The patient's shin rests against this lining inside a rigid 5 mm plastic shell on each leg of a gait trainer, pressing with up to 400 N when the leg resists. Seen from above, the shell's inner face is flat for 60 mm and then curves back at 41 mm radius through 55° on each side; it is 102 mm high, and the knee axis lies 140 mm above its lower edge. A strap round the calf pulls the leg in, shins are up to about 110 mm wide, and bare skin must not meet the shell's edges. Yearly need: 200.

Skin contact asks for something soft that spreads the load and covers the shell's edges. I cut the liner from 15 mm foam sheet, shape it warm round a wooden block 112 mm wide and 126 mm high with 26 mm corners, and let it cool there. The shell itself can't be the form: it turns only 55° of the liner's 90° and is 24 mm too low.

Its outer bends follow the shell's 41 mm radius, but turn the full 90° and run on straight. The foam sides thus reach past the shell's ends and lie between them and the calf. Inside, the liner is 112 mm wide.

It is 126 mm high and starts at the shell's lower edge, so it stands 24 mm above the upper edge and ends 14 mm below the knee axis. Only the 102 mm that the shell backs carry the load: with a shin that fills the width, 400 N / (112 × 102 mm) is about 35 kPa, and a narrower shin presses harder. The free corners at the back are rounded to 15 mm.

The model, in FreeCAD:

```python
"""Shin liner."""

import FreeCAD as App
import Part
from FreeCAD import Vector

SHIN_W = 152
SHIN_FRONT = -64
SHIN_R = 46
SHIN_SHELL_T = 5
SHIN_BOTTOM = 140
LINER_T, LINER_TOP = 15, 14

height = SHIN_BOTTOM - LINER_TOP


def block(side, front, radius):
    """A block from the front to y = 0, with its two upright front edges rounded."""
    box = Part.makeBox(2 * side, -front, height, Vector(-side, front, 0))
    corners = [
        e for e in box.Edges
        if abs(e.CenterOfMass.y - front) < 1e-6 and abs(e.CenterOfMass.z - height / 2) < 1e-6
        and e.BoundBox.ZLength > height / 2
    ]
    return box.makeFillet(radius, corners)


# outer face of the liner, against the shell
side, front = SHIN_W / 2 - SHIN_SHELL_T, SHIN_FRONT + SHIN_SHELL_T
radius = SHIN_R - SHIN_SHELL_T

liner = block(side, front, radius).cut(block(side - LINER_T, front + LINER_T, radius - LINER_T))

# round the top and bottom corners of the two free ends
ends = [
    e for e in liner.Edges
    if abs(e.CenterOfMass.y) < 1e-6 and abs(e.CenterOfMass.z - height / 2) > 1
]
liner = liner.makeFillet(15, ends)

result = liner
Part.show(result)
```
